On this therapy glove the cloths of the three long fingers lie side by side at the knuckles and must part further on, so that each finger can curl alone. The part wanted is the middle finger's cloth at that place.

Zero is the rear seam on the finger's centre line, with y toward the tip. The front seam is at y = 19. A post 12 mm wide and 4.4 mm long stands in the middle of each seam. The index finger's cloth edge runs from x = -16.8 at the rear to -19.3 at the front; the ring finger's from 14.9 to 16.6. The cloth ahead is 25 mm wide. The fingers have to be free of each other from y = 7 onward.

An actuator on top pulls the cloth lengthwise with 15 N and folds it by 33° near its middle. Yearly need: 30,000.

This panel starts wide and ends narrow. At the rear it fills the gap between its neighbours, 0.15 mm clear of each, and is about 31 mm wide. At y = 5 both sides step in to the 25 mm of the cloth ahead. Those steps are the bottoms of the webs, 2 mm before the fingers must be free.

The lengthwise pull crowds together at the inner corners, where the cloth narrows, so these have a 2 mm radius. A sharp corner there would start a tear.

I die-cut it from 2 mm stretch neoprene, which folds and lengthens without a hinge. Each end has half a slot, 12 mm long and 2.2 mm deep, and closes round the post together with the next panel. The front end is the weakest section: 25 less 12 leaves 13 mm, and 15 N over 13 × 2 mm is 0.6 MPa.

The part in FreeCAD (millimetres):

```python
"""Middle phalanx panel, drawn where it lies on the hand.

The middle of its rear seam is at x = -2.77, y = 66.46, and the finger's centre line is turned 2 degrees anticlockwise from y.
Lengths along the finger count from a point 65 mm behind that seam. The upper face is at z = 0.
"""

import math
import FreeCAD as App
import Part
from FreeCAD import Vector

CLOTH = 2  # knit-faced stretch neoprene; made as "fabric"
STRIP_W = 25  # cloth along a digit
SLIT = 0.15  # between the knuckle panels of two fingers
WEB_Y, WEB_R = 70, 2  # the webs beside the middle finger, along it
PITCH, ROOT_PITCH, TIP_PITCH = 19, 23, 18  # clip to clip; the long fingers' first two are wider, each last one is closer
POST_L = 12
POST_W = 4.4
LONG = [ROOT_PITCH] * 2 + [PITCH] * 4 + [TIP_PITCH]
DIGITS = {
    "index": App.Placement(Vector(-20, -7, 0), App.Rotation(Vector(0, 0, 1), 9.5)),
    "middle": App.Placement(Vector(-0.5, 1.5, 0), App.Rotation(Vector(0, 0, 1), 2)),
    "ring": App.Placement(Vector(20.7, -8.5, 0), App.Rotation(Vector(0, 0, 1), -3)),
}
FINGERS = ["index", "middle", "ring"]


def clip_y(k):
    """Clip k along its digit; 0 is the base collar."""
    return sum(LONG[:k])


def post_slot(y):
    """The slot for the post of a foot at y, through the cloth."""
    x, r = (POST_L - POST_W) / 2, POST_W / 2
    outline = Part.Wire([
        Part.LineSegment(Vector(-x, y - r, 0), Vector(x, y - r, 0)).toShape(),
        Part.Arc(Vector(x, y - r, 0), Vector(x + r, y, 0), Vector(x, y + r, 0)).toShape(),
        Part.LineSegment(Vector(x, y + r, 0), Vector(-x, y + r, 0)).toShape(),
        Part.Arc(Vector(-x, y + r, 0), Vector(-x - r, y, 0), Vector(-x, y - r, 0)).toShape(),
    ])
    outline.translate(Vector(0, 0, 1))
    return Part.Face(outline).extrude(Vector(0, 0, -thickness - 2))


def beside(digit, y, neighbour):
    """The point of a finger's cross line y that lies SLIT off its neighbour's strip."""
    x = math.copysign(STRIP_W / 2 + SLIT, FINGERS.index(digit) - FINGERS.index(neighbour))
    to_digit = DIGITS[digit].inverse() * DIGITS[neighbour]
    p0, p1 = [to_digit.multVec(Vector(x, along, 0)) for along in (0, 100)]
    return Vector(p0.x + (p1.x - p0.x) * (y - p0.y) / (p1.y - p0.y), y, 0)


PHALANX_Y = clip_y(3)
END_Y = clip_y(4)


def middle_phalanx_pattern():
    """Ends the webs on both sides of the middle finger."""
    left, right = [[beside("middle", PHALANX_Y, neighbour), beside("middle", WEB_Y, neighbour), Vector(x, WEB_Y, 0), Vector(x, END_Y, 0)]
                   for neighbour, x in (("index", -STRIP_W / 2), ("ring", STRIP_W / 2))]
    corners = [*left, *right[::-1]]
    return Part.Face(Part.makePolygon(corners + corners[:1]))


pattern = middle_phalanx_pattern()
thickness = CLOTH

cloth = pattern.extrude(Vector(0, 0, -thickness))
web_corners = [e for e in cloth.Edges
               if abs(abs(e.CenterOfMass.x) - STRIP_W / 2) < 1e-3 and abs(e.CenterOfMass.y - WEB_Y) < 1e-3]
cloth = cloth.makeFillet(WEB_R, web_corners)

# notched at each end for a post
for y in (PHALANX_Y, END_Y):
    cloth = cloth.cut(post_slot(y))

result = cloth.transformed(DIGITS["middle"].toMatrix())
Part.show(result)
```
